Design the magnetic core that carries the winding of a four-pole, 50 Hz, 11 kW motor. It is held in a cast iron barrel bored 260 ± 0.026 mm, with a 7 mm wall, over 160 mm of length, and must not turn under 230 N m. Inside it, on the same axis, runs a rotor of 169 mm diameter with a radial gap of 0.5 mm. The winding needs 36 equal slots. Each takes 28 conductors of two 1.32 mm wires, inserted from the bore, inside a 0.3 mm liner and behind a wedge whose web is 2.5 mm thick; copper should fill less than half of the room left. Flux is 10.5 mWb a pole. The core works warm, in varnish. 6,000 a year.

Alternating flux calls for thin sheet, so the core is a stack of 320 stampings of 0.5 mm M400-50A, interlocked in the die. At nearly two million sheets a year a die is plainly right.

The bore is 170 mm. Teeth have parallel sides, 7.4 wide, so that the flux density stays even along them: about 1.6 T. Slots end at a radius of 107, which leaves a 23 mm yoke at about 1.5 T. Each slot then widens outward from 7.8 to 11.3 mm. Behind liner and wedge some 160 mm² remain for 77 mm² of copper, a fill of 0.48.

The mouth is 3.6 mm, wide enough to drop the wires in, and sloping tooth tips hold the wedge. The back is ground to 260.096 ± 0.016 for a shrink fit. At its loosest, 0.054 mm, the barrel still grips with about 2 kN m at a friction of 0.1.

CAD program (build123d, mm):

```python
"""Stator core."""

import math
from build123d import *

CORE_L = 160
STATOR_R = 130
STATOR_BORE_R = 85
STATOR_FIT = 0.048
SLOTS = 36
TOOTH_W = 7.4
SLOT_MOUTH = 3.6
TIP_R = 86
LINER_R = 87.3
SLOT_R = 107
SLOT_FILLET = 2.3


def outline(*corners):
    """A face from corners (u, v), or (u, v, radius) where they are rounded."""
    with BuildSketch() as sketch:
        Polygon(*[c[:2] for c in corners], align=None)
        for u, v, radius in [c for c in corners if len(c) == 3]:
            fillet(sketch.vertices().sort_by_distance((u, v, 0))[0], radius)
    face = sketch.face()
    return face if face.normal_at().Z > 0 else -face


def slot_half(r):
    """Half the width of a stator slot between parallel teeth."""
    return r * math.tan(math.pi / SLOTS) - TOOTH_W / 2 / math.cos(math.pi / SLOTS)


def slot_room(inset, start):
    """A slot's section from start outward, lying on the x axis."""
    side, end = inset / math.cos(math.pi / SLOTS), SLOT_R - inset
    return outline((start, side - slot_half(start)), (end, side - slot_half(end), SLOT_FILLET - inset), (end, slot_half(end) - side, SLOT_FILLET - inset), (start, slot_half(start) - side))


def mirrored(*corners):
    return [(u, -v) for u, v in corners] + list(reversed(corners))


stock = 0

with BuildSketch() as slot:
    add([slot_room(0, LINER_R), outline(*mirrored((TIP_R, SLOT_MOUTH / 2), (LINER_R, slot_half(LINER_R))))])
    with Locations((STATOR_BORE_R, 0)):
        Rectangle(3, SLOT_MOUTH)
with BuildPart() as core:
    with BuildSketch():
        Circle(STATOR_R + STATOR_FIT + stock)
        Circle(STATOR_BORE_R, mode=Mode.SUBTRACT)
        with PolarLocations(0, SLOTS):
            add(slot.sketch, mode=Mode.SUBTRACT)
    extrude(amount=CORE_L / 2, both=True)

result = core.part
```
